Holds a hand-turned work fixture above the main beam of an assembly trolley. Origin at the middle of the trolley; x right, y forward, z from the floor.

- Foot: welded on a beam whose top is at z = 525 and which spans y = ±50.
- Head: a 15 mm plate welded on, underside at z = 806.
- Rear face at y = −50, flush with the beam. A stay is screwed to it with two M6 at x = ±14, z = 786.
- Front face at y = 10, where a tray's cross tube is welded on.
- A tray below leaves a notch of x = ±32.
- Loads: 300 N of work at y = −383, 90 N of plate and hanger at y = −310, and a hand's 200 N sideways at z = 1046.
- Welded frame, powder coated. 50 a year.

The two faces set 60 mm in depth, and the notch allows 64 mm in width, so a square 60 × 60 tube fits, with 2 mm free each side. It is sawn to 281 mm.

The overhung work bends it backward with 300 × 0.363 + 90 × 0.29 = 135 N m, and the hand sideways with 200 × 0.521 = 104 N m. With a 4 mm wall the section modulus is about 14.5 cm³, so a corner sees some 17 MPa. Stiffness matters more to the fitter. The head tilts by about 0.0004 rad, a quarter of a millimetre at 600 mm from the column.

The 4 mm wall also suits M6 blind rivet nuts, so the stay's screws need no access from inside. Their two 9 mm holes in the rear face are the only machining. S235 welds to the beam without special care.

The model, in CadQuery:

```python
"""Column, drawn about its own upright axis, which stands at x = 0, y = -20 on the trolley; z from the floor."""

import cadquery as cq

TUBE_H = 50
BEAM_Z = 475
RIVET_HOLE = 9
COLUMN = 60
COLUMN_WALL = 4
HEAD_Z = 806
STAY_SCREWS = (-14, 14)


def box_section(w, h, wall, z, length):
    """Hollow section to EN 10219."""
    base = cq.Workplane("XY", origin=(0, 0, z))
    outer = base.rect(w, h).extrude(length).edges("|Z").fillet(2 * wall)
    inner = base.rect(w - 2 * wall, h - 2 * wall).extrude(length).edges("|Z").fillet(wall)
    return outer.cut(inner)


STAY_SCREW_Z = HEAD_Z - 20

stay_holes = (
    cq.Workplane("XZ", origin=(0, -COLUMN / 2, STAY_SCREW_Z))
    .pushPoints([(x, 0) for x in STAY_SCREWS])
    .circle(RIVET_HOLE / 2)
    .extrude(-COLUMN_WALL)
)

part = box_section(COLUMN, COLUMN, COLUMN_WALL, BEAM_Z + TUBE_H, HEAD_Z - BEAM_Z - TUBE_H).cut(stay_holes)

result = part
```
